Static charge has to get from a conveyor roller's steel tube (bore radius 22.6 mm) to the outer ring of its bearing (radius 16), past an insulating plastic housing; all three turn together. The housing offers a slot 3.3 mm wide with beds at radii 16.5 and 21.8 mm, joined over a saddle 20.9 mm from the housing's outer face, its edges rounded at 0.5 mm. In the outer bed a pocket 0.4 mm deep runs from 8.9 to 11.1 mm. The ring, 7.3 to 16.3 mm from that face, is pushed in from the outer face, and the tube slides on from the saddle's side, both after this part is fitted. The tube's end is then curled inwards between 13.5 and 6 mm from that face, so that 9.5 mm from it the bore's radius is only 22.3 mm. It must stay put without tools or screws and keep pressing for the roller's life. One goes in each roller, 100,000 a year.

Lasting pressure in so little room calls for a spring, so I stamp and form a 3 mm strip of 301 stainless, 0.12 mm thick. The inside bends are 0.5 mm, about four times the thickness.

It is a clip astride the saddle with a bow on each side. The bows' crowns lie 15 mm from the housing's outer face, where they overlap the ring by 0.3 mm and the tube's bore by about 0.5 mm. Ring and tube therefore flatten them as they go in. Each bow slopes gently to its crown, so both meet a ramp and not an edge.

The inner leg's toe is bent 0.2 mm tighter than its bed, which makes it grip, and it can slide as the bow flattens. The outer leg ends in a V-shaped hook that snaps into the pocket. Once the tube is on and its end curled in, there is no room for the hook to lift out. Nothing slides in service, so there is no wear.

CAD program (FreeCAD, mm):

```python
"""Tube contact. One bow presses on the outer ring's outside, the other in the tube; the hook snaps into the sleeve, where the tube locks it."""

import math

import FreeCAD as App
import Part
from FreeCAD import Vector

TUBE_R = 24.15
SEAT_WALL = 1.55
BORE_R = TUBE_R - SEAT_WALL
BEARING_R = 16
SLEEVE_R = BORE_R + 0.1  # pressed into the tube, and still tight at -5 C
HOUSING_L = 21
STRIP_T = 0.12
STRIP_BEND = 0.5
HALF_T = STRIP_T / 2
PRELOAD, TUBE_PRELOAD = 0.3, 0.45  # how far a crown stands proud of its seat
GRIP = 0.2  # how much closer than its saddle a clip's toe is bent; the toe slides on as its bow flattens
TUBE_STRIP_W, RING_BED, SLEEVE_BED = 3, 16.5, 21.8
SADDLE_Z = HOUSING_L - STRIP_T  # the clip lies flush, so that the press's anvil backs it while the bearing goes in
TOE_Z = 11.4
CROWN_Z = 15
HOOK_Z = 10.4
HOOK_L = 0.9
HOOK_DEEP = 0.4
HOOK_R = SLEEVE_BED - HOOK_DEEP + HALF_T - (STRIP_BEND + HALF_T) * (math.sqrt(2) - 1)
TUBE_CONTACT = [(RING_BED - HALF_T + GRIP, TOE_Z), (BEARING_R - PRELOAD + HALF_T, CROWN_Z), (RING_BED - HALF_T, SADDLE_Z + HALF_T),
                (SLEEVE_BED + HALF_T, SADDLE_Z + HALF_T), (SLEEVE_R + TUBE_PRELOAD - HALF_T, CROWN_Z),
                (HOOK_R + HOOK_L, HOOK_Z + HOOK_L), (HOOK_R, HOOK_Z), (HOOK_R + HOOK_L, HOOK_Z - HOOK_L)]
centre_line = TUBE_CONTACT
width = TUBE_STRIP_W

points = [Vector(x, -width / 2, z) for x, z in centre_line]
directions = [(q - p).normalize() for p, q in zip(points, points[1:])]


def beside(point, direction, offset):
    """The point moved square to the direction, in the XZ plane."""
    return point + direction.cross(Vector(0, 1, 0)).normalize() * offset


def strip_side(offset):
    """One side of the strip, with its bends, at an offset from the centre line."""
    radius = STRIP_BEND + HALF_T
    edges = []
    start = beside(points[0], directions[0], offset)
    for corner, d1, d2 in zip(points[1:-1], directions, directions[1:]):
        half_turn = d1.getAngle(d2) / 2
        setback = radius * math.tan(half_turn)
        middle = corner + (d2 - d1).normalize() * (radius / math.cos(half_turn) - radius)
        bend_start = beside(corner - d1 * setback, d1, offset)
        bend_middle = beside(middle, d1 + d2, offset)
        bend_end = beside(corner + d2 * setback, d2, offset)
        edges.append(Part.LineSegment(start, bend_start).toShape())
        edges.append(Part.Arc(bend_start, bend_middle, bend_end).toShape())
        start = bend_end
    edges.append(Part.LineSegment(start, beside(points[-1], directions[-1], offset)).toShape())
    return edges


toe_end, hook_end = [Part.LineSegment(beside(p, d, HALF_T), beside(p, d, -HALF_T)).toShape()
                     for p, d in ((points[0], directions[0]), (points[-1], directions[-1]))]
outline = Part.Wire(strip_side(HALF_T) + [hook_end] + strip_side(-HALF_T)[::-1] + [toe_end])
strip = Part.Face(outline).extrude(Vector(0, width, 0))

result = strip
Part.show(result)
```
